- Holds one end of the hinge pin for a pocket watch's cover, on the nickel silver case ring. Each hinge has one on either side of a middle knuckle.
- Datum: pin axis, measured along the pin from the hinge's middle. The axis lies in the seam plane, 26.5 mm from the case centre.
- The middle knuckle ends at 3.4 mm. The hinge may run out to 14 mm.
- Pin: 0.97 mm, with a 1.02 mm end, 2 mm long, that must grip in one of the two. It stops at 9.5 mm.
- The band is round, radius 28.1 mm at the seam and 29 mm at its middle, 3 mm below. Nothing may stand out from it as a horn.
- The ring can be grooved along the pin line.
- Load: 130 N across the pin when someone leans on the open cover.
- 40,000 a year, four to a watch; one part for both ends is wanted.

The band curves away from a straight hinge, so a plain tube would stick out at its ends. I draw nickel silver wire with a 1.8 mm round section and a rib of 0.45 mm radius on one side. The rib beds in the ring's groove and is silver-soldered there. The last 5 mm are dressed to a 12 mm arc that runs out at the rib's far edge, so the end sinks into the band and still has metal in the groove.

The piece is 9.95 mm long, which leaves 0.05 mm beside the middle knuckle. The 1.0 mm bore runs free on the pin's 0.97 mm and grips its 1.02 mm end. The wall is 0.4 mm up to 8.4 mm from the hinge's middle. Beyond that the dressing thins it, to 0.1 mm at the pin's tip, so the grip has to come from the full wall before it, which holds only the first 0.9 mm of the pin's thick end, from 7.5 to 8.4 mm. Even a 2 mm wide strip of solder along the undressed 5 mm carries 130 N at 13 MPa. The section is symmetrical about the rib, so the same piece turned end for end serves the other side.

The model, in CadQuery:

```python
"""Outer knuckle.

X runs along the pin axis from the end beside the middle knuckle, 3.45 mm from the hinge's middle.
The rib points to +Y; in the case it points toward the centre and dips 25 degrees below the seam plane.
"""

from math import cos, radians, sin
import cadquery as cq


def polar(radius, angle, centre=(0, 0)):
    return centre[0] + radius * cos(radians(angle)), centre[1] + radius * sin(radians(angle))


GAP = 0.05
HINGE_L = 26.8
MIDDLE_L = 6.8
KNUCKLE_D = 1.8
KNUCKLE_BORE = 1
BEARER_R, BEARER_DIP, DRESS_L, DRESS_R = 0.45, 25, 5, 12  # a rib beds each outer knuckle in the band, and its end is dressed down to it
OUTER_L, BEARER_AT = (HINGE_L - MIDDLE_L) / 2 - GAP, (KNUCKLE_D / 2 - BEARER_R) / sin(radians(BEARER_DIP))
DRESSING = [(OUTER_L - DRESS_L, -KNUCKLE_D / 2), (OUTER_L, BEARER_AT + BEARER_R)]


def knuckle_section(plane):
    """The drawn section of an outer knuckle, with its rib toward the plane's own +x."""
    radius, rib = KNUCKLE_D / 2, BEARER_R
    (x0, y0), (x1, y1) = polar(radius, 90 - BEARER_DIP), polar(rib, 90 - BEARER_DIP, (BEARER_AT, 0))
    return (
        cq.Workplane(plane)
        .moveTo(x0, -y0)
        .threePointArc((-radius, 0), (x0, y0))
        .lineTo(x1, y1)
        .threePointArc((BEARER_AT + rib, 0), (x1, -y1))
        .close()
    )


waste = (
    cq.Workplane("XY")
    .moveTo(*DRESSING[0])
    .radiusArc(DRESSING[1], -DRESS_R)
    .lineTo(OUTER_L + 1, KNUCKLE_D)
    .lineTo(OUTER_L + 1, -KNUCKLE_D)
    .close()
    .extrude(KNUCKLE_D, both=True)
)

result = (
    knuckle_section("YZ")
    .moveTo(0, 0)
    .circle(KNUCKLE_BORE / 2)
    .extrude(OUTER_L)
    .cut(waste)
)
```
